Each end of a servo motor's stator stack needs an insulator that carries the coil heads, 12,000 a year in all. The stack has nine teeth, 8 mm wide, with slots from 23 to 31 mm from the axis, a 43 mm bore, and two 2 mm holes at 33 mm radius, at 120° and 240°; coil heads 4.5 mm high are wound over the insulator at up to 565 V and run at about 120 C. At one end a circuit board, 66 mm across with a 44 mm bore and 1.6 mm thick, is to sit 10 mm above the stack, centred, and is soldered there; neighbours leave 11 mm of height inside a radius of 24 mm, 13 mm outside it, and 71 mm of diameter.

Heat from winding and soldering rules out common plastics, so the former is moulded in PPS-GF40. The same piece serves both ends, which saves a mould.

A ring 3 mm thick covers the end of the stack with the outline of the teeth, and keeps the coil heads 3 mm off the iron. Its edges are rounded to 0.5 mm where the wire bends over the teeth, from cheek to cheek: a sharp edge of glass-filled plastic could cut the enamel, at up to 565 V. Every tooth has an inner cheek 11 mm wide and an outer one 17 mm wide, which keep the wire in place. They rise to 10 mm above the stack, where the board lies.

Three rests support the board further out. Just outside them, three fingers rise to 12 mm, 0.4 mm above the board's top, and centre its rim with about 0.3 mm of play.

The mould parts on the face that lies on the stack. The upright walls have 1° of draft, and two tapered pegs, 1.8 mm at the root, point the other way into the stack's holes. The ring's own edges, 3 mm high at rim, bore and slots, have 1° as well, since straight ones would drag in the mould. That takes 0.05 mm off each side at the ring's top.

The part in build123d (millimetres):

```python
"""Coil former."""

from math import radians, tan
from build123d import *

LEAD = 0.5  # how far outside the slots the board rests begin
DRAFT, CORE_DRAFT = 1.5, 4
TEETH = 9
TOOTH_W = 8
TOOTH_ANGLE = 360 / TEETH
SHOE_AT, YOKE_AT, SLOT_MOUTH, SLOT_CORNER = 23, 31, 3, 0.5
PEG_R = 33
PEG_D = 1.8
PEG_L = 2
FORMER_D, FORMER_BORE, FORMER_T, FORMER_H = 69, 43.4, 3, 10  # holds the coil heads 3 off the core
EDGE_R = 0.5  # where the wire bends over the teeth
CHEEK_T, INNER_CHEEK_W, OUTER_CHEEK_W = 1.1, 11, 17
FINGER_W, FINGER_H, FINGER_PLAY = 1.2, 12, 0.15
BOARD_D = 66
UP = (Align.CENTER, Align.CENTER, Align.MIN)
DOWN = (Align.CENTER, Align.CENTER, Align.MAX)
OUTWARD = (Align.MIN, Align.CENTER)


def lean(height, angle=DRAFT):
    return height * tan(radians(angle))


def slot_corners(inset=0.0):
    """The winding slot between the tooth on +x and the next one."""
    half = TOOTH_ANGLE / 2
    shoe, yoke, flank = SHOE_AT + inset, YOKE_AT - inset, TOOTH_W / 2 + inset
    side = [Vector(shoe, lean(shoe, half)), Vector(shoe, flank), Vector(yoke, flank), Vector(yoke, lean(yoke, half))]
    return side + [Vector(p.X, -p.Y).rotate(Axis.Z, TOOTH_ANGLE) for p in side[2:0:-1]]


def slot_outline(inset=0.0):
    with BuildSketch() as slot:
        Polygon(*slot_corners(inset), align=None)
        fillet(slot.vertices(), SLOT_CORNER - inset)
    return slot.sketch


def open_slot(inset=0.0):
    outline = slot_outline(inset)
    with BuildSketch() as slot:
        add(outline)
        with PolarLocations(SHOE_AT, 1, TOOTH_ANGLE / 2):
            Rectangle(5, SLOT_MOUTH)
    return slot.sketch


def upstand(at, length, width, top):
    """A drafted wall on the coil former, running outward from the radius `at`."""
    with BuildPart() as wall:
        with BuildSketch(Plane((at, 0, FORMER_T))):
            Rectangle(length, width, align=OUTWARD)
        extrude(amount=top - FORMER_T)
        draft(wall.faces().filter_by(Axis.Z, reverse=True), Plane.XY.offset(FORMER_T), 1)
    return wall.part


def edge_rounding():
    """What is taken off the ring over one tooth, from cheek to cheek, to round the edges under the wire."""
    with BuildPart() as rounding:
        with BuildSketch(Plane.YZ.offset(SHOE_AT - 0.1)):
            with Locations((0, FORMER_T)):
                Rectangle(TOOTH_W + 4 * EDGE_R, 2 * EDGE_R)
            with Locations((0, FORMER_T / 2)):
                RectangleRounded(TOOTH_W - 2 * lean(FORMER_T - 2 * EDGE_R, 1), FORMER_T, EDGE_R, mode=Mode.SUBTRACT)
        extrude(amount=YOKE_AT - SHOE_AT + 0.2)
    return rounding.part


slot = open_slot()
rounding = edge_rounding()
cheeks = [upstand(SHOE_AT - CHEEK_T - 0.1, CHEEK_T, INNER_CHEEK_W, FORMER_H), upstand(YOKE_AT + 0.1, CHEEK_T, OUTER_CHEEK_W, FORMER_H)]
board_rest = upstand(YOKE_AT + LEAD, BOARD_D / 2 - YOKE_AT, FORMER_T, FORMER_H)
finger = upstand(BOARD_D / 2 + FINGER_PLAY, FINGER_W, 2 * FINGER_W, FINGER_H)
with BuildPart() as former:
    with BuildSketch():
        Circle(FORMER_D / 2)
        with PolarLocations(0, TEETH):
            add(slot, mode=Mode.SUBTRACT)
    extrude(amount=FORMER_T)
    draft(former.faces().sort_by(Axis.Z)[1:-1], Plane.XY, 1)  # rim and slots
    Cone(FORMER_BORE / 2, FORMER_BORE / 2 + lean(FORMER_T, 1), FORMER_T, align=UP, mode=Mode.SUBTRACT)
    with PolarLocations(0, TEETH):
        add(rounding, mode=Mode.SUBTRACT)
    with PolarLocations(0, TEETH):
        add(cheeks)
    with PolarLocations(0, 3, TOOTH_ANGLE):
        add(board_rest)
        add(finger)
    with PolarLocations(PEG_R, 2, 120, 240):
        Cone(PEG_D / 2 - lean(PEG_L, CORE_DRAFT), PEG_D / 2, PEG_L, align=DOWN)

result = former.part
```
